Needed: the outer half of a penguin robot's left flipper, 50 a year.

The datum is the flat joint with the inner half. X runs down the arm from the shoulder's level, Y forward, in mm. The joint's outline, back to front, must match, before both halves are cut back for fingers:

- X 40: Y 4 to 61
- X 115: −1 to 72
- X 205: −6 to 86
- X 250: −4 to 88
- round ends at X −2 and 304

The inner half has 3.3 mm screw holes at (98, 34), (155, 38) and (212, 41), with the heads on its side. 2.9 mm tapping screws reach 9 mm past the joint.

The arm lifts 60° about an axis along Y, at X 14 and 20 inside the joint. A fixed servo box lies ahead of Y 38. Its corners are 20 and 56 from that axis; leave 14 for fingers. At full lift the arm's upper end closes on the shoulder's boss, whose flat face lies 17 inside the axis; leave 14 there too. With the arm down, the joint slopes away from that face by 5.5° toward the tip.

Stay within 60 outside the joint. A servo holds the arm out, so keep it light. Visitors will tug at it with up to 8 N.

Low weight and a free shape decide this piece. It is a hollow PA12 shell with a 2 mm wall, printed from nylon powder and painted; a mould would not pay at 50 a year.

The outside bulges to about 33 mm from the joint. From X 200 on, a flat facet tilted by 13.5° thins it toward the tip.

Near the shoulder the shell is cut back for fingers. The cut follows a cylinder of radius 56 + 14 = 70 mm about the lift axis, up to a plane 20 + 14 = 34 mm outside that axis. It starts at Y 37, 1 mm from the box's side, where no finger fits, and runs to X 81 at the joint. The nose is cut too, back to X 1.5 at the joint, and so keeps 14 mm from the shoulder's boss at full lift. A 2 mm wall closes the shell along the cut, so no open edge faces the servo box.

Three 8 mm bosses rise from the skin to the joint. Each has a 2.3 mm pilot hole, 11 mm deep, for the tapping screw's 9 mm. The outer face has no screw heads.

The part in CadQuery (millimetres):

```python
"""Left arm cover. X runs down the arm, forward is -Y, and Z points outward from the robot's middle.
The joint crosses X 0 at Z 213 and rises by 5.5 degrees toward the tip. The cover is drawn as the right one, with Y forward, and then mirrored."""

import cadquery as cq
import math

SERVO_W = 28.5
LIFT_RANGE = (0, 60)
BOSS_Z = (131, 177)
LIFT_X, LIFT_Z = 16, 194  # axis
BOX_X = (1, 69)
BOX_Y = (38, 78)
LID_T = 3
LID_EDGE = 1.2
FINGER_GAP = 14  # the least room that is left for fingers where the arm closes on the servo box and the shoulder
ARM_Z, ARM_SPLAY, ARM_WALL = 213, 5.5, 2
ARM = [  # along, back and front edge, inner and outer face, fullness, parting
    (-2, 3, 58, -15, 18, 2.4, 0),
    (40, 4, 61, -17, 19, 2.4, 0),
    (75, 3, 64, -20, 22, 2.4, 0),
    (115, -1, 72, -20, 27, 2.3, 0),
    (160, -5, 80, -18, 31, 2.2, 0),
    (205, -6, 86, -14, 33, 2.2, 0),
    (250, -4, 88, -10, 32, 2.2, 0),
    (304, 1, 83, -9, 29, 2.2, 0),
]
ARM_START, ARM_END = 22, 30  # depths of the domed ends
FACET_X, FACET_Z, FACET_TILT = 200, 33, 13.5
ARM_SCREWS = [(98, 34), (155, 38), (212, 41)]

FLIPPER = cq.Location((0, 0, ARM_Z), (0, 1, 0), -ARM_SPLAY)


def section(x, y0, y1, z0, z1, n, mid):
    """The outline across X at x: y0 to y1 wide at height mid, z0 to z1 high. n: 2 an ellipse, 3 full, 6 nearly square."""
    y, half, edges = (y0 + y1) / 2, (y1 - y0) / 2, []
    for high in (z1 - mid, z0 - mid):
        fine = []
        for k in range(401):
            t = k * math.pi / 400
            rise = abs(math.sin(t)) ** (2 / n) if 0 < k < 400 else 0
            across = math.copysign(abs(math.cos(t)) ** (2 / n), math.cos(t))
            fine.append(cq.Vector(x, y + half * across, mid + high * rise))
        run = [0.0]
        for a, b in zip(fine, fine[1:]):
            run.append(run[-1] + (b - a).Length)
        points = [fine[0]]
        for k in range(1, 12):
            s = run[-1] * k / 12
            i = sum(r <= s for r in run) - 1
            points.append(fine[i] + (fine[i + 1] - fine[i]) * ((s - run[i]) / (run[i + 1] - run[i])))
        points.append(fine[-1])
        pull = math.copysign(run[-1] / 12, high)
        ways = [cq.Vector(0, 0, pull), cq.Vector(0, 0, -pull)]
        edges.append(cq.Edge.makeSpline(points, tangents=ways, parameters=[float(k) for k in range(13)], scale=False))
    return cq.Wire.assembleEdges(edges)


def rounded(s, depth):
    """Rows that close the end s with a dome over depth."""
    x, y0, y1, z0, z1, n, mid = s
    y, out = (y0 + y1) / 2, []
    for f in (0.12, 0.2, 0.3, 0.4, 0.5, 0.6, 0.7, 0.8, 0.87, 0.93, 0.97, 0.99, 1):
        out.append((x + depth * (1 - math.sqrt(1 - f * f)), y + (y0 - y) * f, y + (y1 - y) * f, mid + (z0 - mid) * f, mid + (z1 - mid) * f, n, mid))
    return out


def even(rows):
    """Rows at even steps, on curves that pass through the given ones and never overshoot them: a loft through uneven sections bulges."""
    steps = [math.hypot(b[0] - a[0], max(abs(v - u) for u, v in zip(a[1:5], b[1:5]))) for a, b in zip(rows, rows[1:])]
    rates = [[(v - u) / h for u, v in zip(a, b)] for a, b, h in zip(rows, rows[1:], steps)]
    slopes = [rates[0], *([2 * p * q / (p + q) if p * q > 0 else 0 for p, q in zip(a, b)] for a, b in zip(rates, rates[1:])), rates[-1]]
    out, count = [], min(max(round(sum(steps) / 15), 20), 40)
    for i in range(count):
        s, k = i * sum(steps) / (count - 1), 0
        while k < len(steps) - 1 and s > steps[k]:
            s, k = s - steps[k], k + 1
        t, h = s / steps[k], steps[k]
        out.append([
            (1 + 2 * t) * (1 - t) ** 2 * a + t * (1 - t) ** 2 * h * p + t * t * (3 - 2 * t) * b + t * t * (t - 1) * h * q
            for a, b, p, q in zip(rows[k], rows[k + 1], slopes[k], slopes[k + 1])
        ])
    return out


def body(rows, wall, start, end):
    """A smooth solid along X through rows, closed by domes of depth start and end. With wall: the room inside."""
    inner = []
    for k, r in enumerate(rows):
        a, b = rows[max(k - 1, 0)], rows[min(k + 1, len(rows) - 1)]
        sides = [r[i] + wall * math.hypot(1, (b[i] - a[i]) / (b[0] - a[0])) * (1 if i % 2 else -1) for i in range(1, 5)]
        inner.append((r[0], *sides, *r[5:]))
    first = (inner[0][0] + wall, *inner[0][1:])
    last = (inner[-1][0] - wall, *inner[-1][1:])
    laid = rounded(first, start - wall) + inner[1:-1] + rounded(last, wall - end)[::-1]
    return cq.Solid.makeLoft([section(*r) for r in even(laid)])


def flipper(wall=0.0):
    """The arm's skin with the flat facet on its outside, toward the tip."""
    skin = body(ARM, wall, ARM_START, ARM_END).moved(FLIPPER)
    facet = FLIPPER * cq.Location((FACET_X, 0, FACET_Z), (0, 1, 0), FACET_TILT)
    above = cq.Workplane(cq.Plane(facet)).workplane(offset=-wall).rect(800, 800).extrude(200)
    return cq.Workplane(obj=skin).cut(above)


LID_Z = LIFT_Z + SERVO_W / 2


def finger_room(wall=0.0):
    """What the arm leaves free all through its lift: a finger's width from both corners of the servo box's lid and, under its nose, from the face of the shoulder's boss."""
    near, far = (round(math.hypot(x - LIFT_X, LID_Z + LID_T - LIFT_Z)) for x in (BOX_X[0] + 3 + LID_EDGE, BOX_X[1]))
    above = (
        cq.Workplane("XY", origin=(LIFT_X, BOX_Y[0], LIFT_Z + near + FINGER_GAP + wall))
        .rect(300, 300)
        .extrude(100)
    )
    room = (
        cq.Workplane("XZ", origin=(LIFT_X, BOX_Y[0] - 1 - wall, LIFT_Z))
        .circle(far + FINGER_GAP + wall)
        .extrude(-60)
        .cut(above)
    )
    lifted = cq.Location((LIFT_X, 0, LIFT_Z), (0, 1, 0), LIFT_RANGE[1])
    nose = (
        cq.Workplane(cq.Plane(lifted))
        .workplane(offset=-30)
        .center(-30, (BOX_Y[1] - 10) / 2)
        .rect(60, BOX_Y[1] + 10)
        .extrude(BOSS_Z[1] + FINGER_GAP + wall - LIFT_Z + 30)
    )
    return room.union(nose)


def arm_half():
    """Outer half of the flipper, walled in where it faces the servo box, with the bosses that join it to the inner one."""
    bosses = cq.Workplane(cq.Plane(FLIPPER)).pushPoints(ARM_SCREWS).circle(4).extrude(40, both=True)
    hollow = flipper(ARM_WALL).cut(finger_room(ARM_WALL)).cut(bosses)
    outer = cq.Workplane(cq.Plane(FLIPPER)).rect(800, 800).extrude(200)
    return flipper().cut(hollow).cut(finger_room()).intersect(outer)


def make_right_cover():
    bores = cq.Workplane(cq.Plane(FLIPPER)).pushPoints(ARM_SCREWS).circle(2.3 / 2).extrude(11)
    return arm_half().cut(bores)


result = make_right_cover().mirror("XZ")
```
